Three cameras in a drone's head must keep looking the same way. This part holds them. Positions are (left, up) in mm from the pitch axis's middle.

- Lens axes: wide (−8.5, 26), narrow (−22.5, 7), thermal (−4.5, −21). Each camera has a flat back with two M1.6 threads on a diagonal, ±5.3 from the axis, or ±8 for the thermal one.
- The backs lie 6 mm ahead of the pitch axis. Leads leave there, and at a range sensor (6.25, 7). An illuminator with a 5.94 mm stem sits at (−7, 7).
- The motor's flange, a flat face 13.5 mm left, carries everything by two M2 screws 4 mm ahead of the axis, at heights ±22.5.
- Behind: a circuit board on M2 screws at (−14.5, −5.5) and (6.5, −6).
- Shell screws pass at (−23, −14), (−21.5, 22.5) and (5, 19).
- The shell leaves an ellipse 34 mm to each side and 42 up and down.
- The cameras give off 3 W. 300 a year.

One flat face for all three camera backs keeps the backs parallel without adjustment, so the part is a plate. What each lens is off from its own back remains; it is measured once and corrected in the pictures. I mill it from 6061, which stays flat and spreads the cameras' 3 W.

The thickness comes from the edge that meets the motor's flange. Two M2 threads enter it, and 4 mm leaves 1 mm of metal on either side. The screws engage for 3 mm.

The outline runs straight along the flange for about 51 mm, so the head is held square. Elsewhere it follows the shell with rounded corners and stays inside the ellipse.

Five 6 mm holes lie behind the three lenses, the range sensor and the illuminator. Four pass leads; the fifth holds the illuminator's stem. The camera screws enter from behind through 1.8 mm holes, so they can be reached before the board goes on.

All holes but the two in the edge are drilled square to the plate, in two set-ups. The edge holes are drilled and tapped in a jig.

The model, in build123d:

```python
"""Camera carrier. The bench that holds the three cameras in line; z = 0 is its front, 6 mm ahead of the pitch axis; x points left and y down"""

from build123d import *

LEAD_HOLE = 6
RECESS_X = 13.5
WIDE, TELE, THERMAL = (-8.5, 26, 23, 4, 14.8), (-22.5, 7, 20, 13, 14.8), (-4.5, -21, 32.5, 16, 26.5)
LENS_AXES = [lens[:2] for lens in (WIDE, TELE, THERMAL)]
ILLUMINATOR = (-7, 7)
RANGE_FINDER = (6.25, 7)
CARRIER_T, CARRIER_THREAD, HEAD_SCREWS, FLANGE_SCREWS = 4, 4, [(-23, -14), (-21.5, 22.5), (5, 19)], [(-4, 22.5), (-4, -22.5)]
HEAD_BOARD_HOLES = [(-14.5, -5.5), (6.5, -6)]
CARRIER = [(RECESS_X, -25.8, 0.5), (RECESS_X, 25.8, 0.5), (1, 35, 6), (-16, 35, 6), (-30, 16, 10), (-30, -12, 10), (-17, -35, 6),
           (1, -35, 6)]
DAY_HOLES, CORE_HOLES = [(5.3, 5.3), (-5.3, -5.3)], [(8, 8), (-8, -8)]  # M1.6 in the backs of the cameras and of the 21 x 21 thermal core
ADD = Mode.ADD
CUT = Mode.SUBTRACT
HERE = Location()


def outline(corners, grow=0):
    """A face through corners (u, v) or (u, v, radius)."""
    face = Face(Wire.make_polygon([c[:2] for c in corners]))
    for u, v, radius in (c for c in corners if len(c) > 2 and c[2]):
        face = face.fillet_2d(radius, [face.vertices().sort_by_distance((u, v, 0))[0]])
    return Face(face.outer_wire().offset_2d(grow, kind=Kind.INTERSECTION)) if grow else face


def disc(d, at=(0, 0)):
    return Face(Wire.make_circle(d / 2, Plane(origin=(*at, 0))))


def across(axis, at):
    return {"x": Plane.YZ.offset(at), "y": Plane.XZ.offset(-at), "z": Plane.XY.offset(at)}[axis].location


def prism(axis, sketch, start, end, mode=ADD, on=HERE):
    way = Vector(*(axis == k for k in "xyz"))
    faces = [on * across(axis, start) * face for face in (sketch if isinstance(sketch, list) else [sketch])]
    extrude(faces, amount=end - start, dir=(on * Location(way)).position - on.position, mode=mode)


def rod(axis, d, start, end, spots=((0, 0),), mode=ADD, on=HERE):
    prism(axis, [disc(d, spot) for spot in spots], start, end, mode, on)


def behind(spots):
    """Spots (left, up), turned into this program's x and y, which points down."""
    return [(x, -z, *radius) for x, z, *radius in spots]


def camera_screws():
    return [(lens[0] + x, lens[1] + z) for lens, holes in ((WIDE, DAY_HOLES), (TELE, DAY_HOLES), (THERMAL, CORE_HOLES)) for x, z in holes]


with BuildPart() as part:
    prism("z", outline(behind(CARRIER)), 0, CARRIER_T)
    rod("z", 2.5, 0, CARRIER_T, behind(HEAD_SCREWS), CUT)
    rod("z", 1.8, 0, CARRIER_T, behind(camera_screws()), CUT)
    rod("z", 2, 0, CARRIER_T, behind(HEAD_BOARD_HOLES), CUT)
    rod("z", LEAD_HOLE, 0, CARRIER_T, behind([*LENS_AXES, RANGE_FINDER, ILLUMINATOR]), CUT)
    edge = [(-z, CARRIER_T / 2) for _, z in FLANGE_SCREWS]
    rod("x", 2, RECESS_X - CARRIER_THREAD, RECESS_X, edge, CUT)
    rod("x", 1.6, RECESS_X - CARRIER_THREAD - 1.2, RECESS_X, edge, CUT)

result = part.part
```
